Eight slow pivots in a leg exercise machine each need a bearing between an M6 screw and a flat eye, which makes 8,000 a year. The eye is reamed to 9 mm in a stack 4 mm thick. At six pivots that is all steel; at the two of the ankle it is a 3 mm aluminium eye and a 1 mm rubber friction disc, clamped once the foot rest is set. The screw, with a head about 10 mm across, must be fully tightened against a steel boss behind the eye while the eye still turns freely and can't come off. Loads reach 640 N across the pivot, the motion at the six is a slow swing repeated for hours, and nobody will oil it between rentals.

The screw has to be tight and the eye loose, so the sleeve carries the clamping force and is longer than the eye is thick. Its body is 4.4 mm long for a 4 mm stack, which leaves 0.4 mm of side play with the screw tight. The screw is to be tightened to 8 N m, which clamps with about 8 / (0.2 × 0.006) = 6,700 N. On the 24.4 mm² of the sleeve's chamfered end that is 275 MPa; hard-drawn phosphor bronze, which the bar must be, yields from about 350 MPa, so a much harder turn would crush the end and eat into the play.

A 13 mm flange, 1 mm thick, holds the eye on: it overlaps the 9 mm hole by 2 mm all round, more than the screw's head would. The bore is 6.2 mm, for the M6 screw. The outside is 8.94 mm, a free running fit in the reamed eye, with 0.06 mm of clearance.

Phosphor bronze runs with little lubrication, but not with none: the six swinging eyes must be greased at assembly. The two at the ankle stay dry, since grease on the friction discs would let the foot rest slip. At 640 N the pressure is 640 / (8.94 × 4) = 18 MPa, which is mild at this speed. On the ankle's 3 mm eye the same load would give 640 / (8.94 × 3) = 24 MPa, which is still mild. The whole shape turns from bar in one chucking, with a small chamfer to lead it into the eye.

The model, in FreeCAD:

```python
"""Pivot sleeve."""

import FreeCAD as App
import Part
from FreeCAD import Vector

FLAT_T = 4
SLEEVE_D, SLEEVE_PLAY, SLEEVE_FLANGE = 9, 0.4, (13, 1)


def turned(*profile):
    """A solid of revolution about Z from (radius, z) corners."""
    points = [Vector(r, 0, z) for r, z in profile]
    section = Part.Face(Part.makePolygon(points + points[:1]))
    return section.revolve(Vector(0, 0, 0), Vector(0, 0, 1), 360)


def sleeve_profile(diameter, length, flange, thickness):
    r = diameter / 2 - 0.03
    return [(3.1, 0), (r - 0.3, 0), (r, 0.3), (r, length), (flange / 2, length), (flange / 2, length + thickness), (3.1, length + thickness)]


PIVOT_SLEEVE = sleeve_profile(SLEEVE_D, FLAT_T + SLEEVE_PLAY, *SLEEVE_FLANGE)

result = turned(*PIVOT_SLEEVE)
Part.show(result)
```
